Each of the four wire terminals in an energy meter needs a conductor between the clamped copper wire and the circuit board: 400,000 a year. It carries up to 2 A at 230 V.

Measure in mm from the clamp screw's axis and the board's top, y away from the wire's entry. The screw's flat tip, 2.4 across, presses down with 900 N. A steel cage, 5.5 wide inside, y ±3.5, pulls the wire up against it. With no wire in, an installer may lean on the screw with 50 N.

The plastic housing's slot, 3.92 wide, z 5.63 to 6.57, runs through the rear wall (y 5.1 to 3.7) into the front wall (y -3.7 to -4.85). Beneath the slot the front wall is open 3 wide for the wire, which leaves a ledge 0.46 wide at each side. The board, 1.6 thick, has a plated 1.9 hole at y 6.5 and 2 free beneath. Clamping must not load the joint there. Indoors, -10 to 40 °C.

The clamping force passes straight through the bar's thickness, from screw tip to wire. The tip presses with 900 / (π × 1.2²) = 200 MPa, which half-hard C260 brass carries. At this volume the bar is blanked from 1 mm strip, bent once, and tinned for soldering.

- **Section, 4 x 1 mm.** With no wire in, the bar is a beam on the housing's two walls, 7.4 mm apart. A 50 N push gives 6 × (50 × 7.4 / 4) / (4 × 1²) = 140 MPa. The tip therefore reaches y = -4.7 mm, to rest in the front wall; held only at the rear, the bar would see twice that.
- **Barbs.** One on each edge bites about 0.3 mm into the rear wall. Slot and barbs hold the bar, which keeps clamping loads off the solder.
- **Leg.** It narrows at the board to a 1.4 mm tail, which carries 2 / 1.4 = 1.4 A/mm².

CAD program (FreeCAD, mm):

```python
"""Current bar. Origin on the screw's axis, 5.6 below the board's top."""

import FreeCAD as App
import Part
from FreeCAD import Vector

SIDES = (-1, 1)
TERMINAL_Y = -39.5
ENTRY_Z = 8.2
OPENING = 3
BAR_W = 4
BAR_T = 1
BAR_TIP = -4.7
TAIL_W = 1.4
TAIL_Y = -33
TAIL_Z = 3
BAR_BARB = [(3.7, 0), (4.5, 0.25), (4.7, 0)]  # (from the screw, beyond the bar's edge)
BAR_TOP = ENTRY_Z + OPENING + BAR_T
MAIN_Z = 4
MAIN_T = 1.6
MAIN_TOP = MAIN_Z + MAIN_T


def prism(points, direction):
    """A polygon, extruded from its plane."""
    return Part.Face(Part.makePolygon(points + points[:1])).extrude(direction)


leg = TAIL_Y - TERMINAL_Y
inner = (leg - BAR_T / 2, BAR_TOP - BAR_T)
outer = (leg + BAR_T / 2, BAR_TOP)
outline = [
    (BAR_TIP, BAR_TOP - BAR_T),
    inner,
    (inner[0], TAIL_Z),
    (outer[0], TAIL_Z),
    outer,
    (BAR_TIP, BAR_TOP),
]
bar = prism([Vector(-BAR_W / 2, y, z) for y, z in outline], Vector(BAR_W, 0, 0))
for (y, z), radius in ((inner, BAR_T), (outer, 2 * BAR_T)):
    bend = [e for e in bar.Edges if e.CenterOfMass.distanceToPoint(Vector(0, y, z)) < 1e-4]
    bar = bar.makeFillet(radius, bend)

barbs = [
    prism([Vector(s * (BAR_W / 2 + u), y, BAR_TOP - BAR_T) for y, u in BAR_BARB], Vector(0, 0, BAR_T))
    for s in SIDES
]
bar = bar.multiFuse(barbs).removeSplitter()

for s in SIDES:  # solder tail
    bar = bar.cut(Part.makeBox(2, 2, MAIN_TOP, Vector(s * (TAIL_W / 2 + 1) - 1, leg - 1, 0)))

result = bar.removeSplitter()
Part.show(result)
```
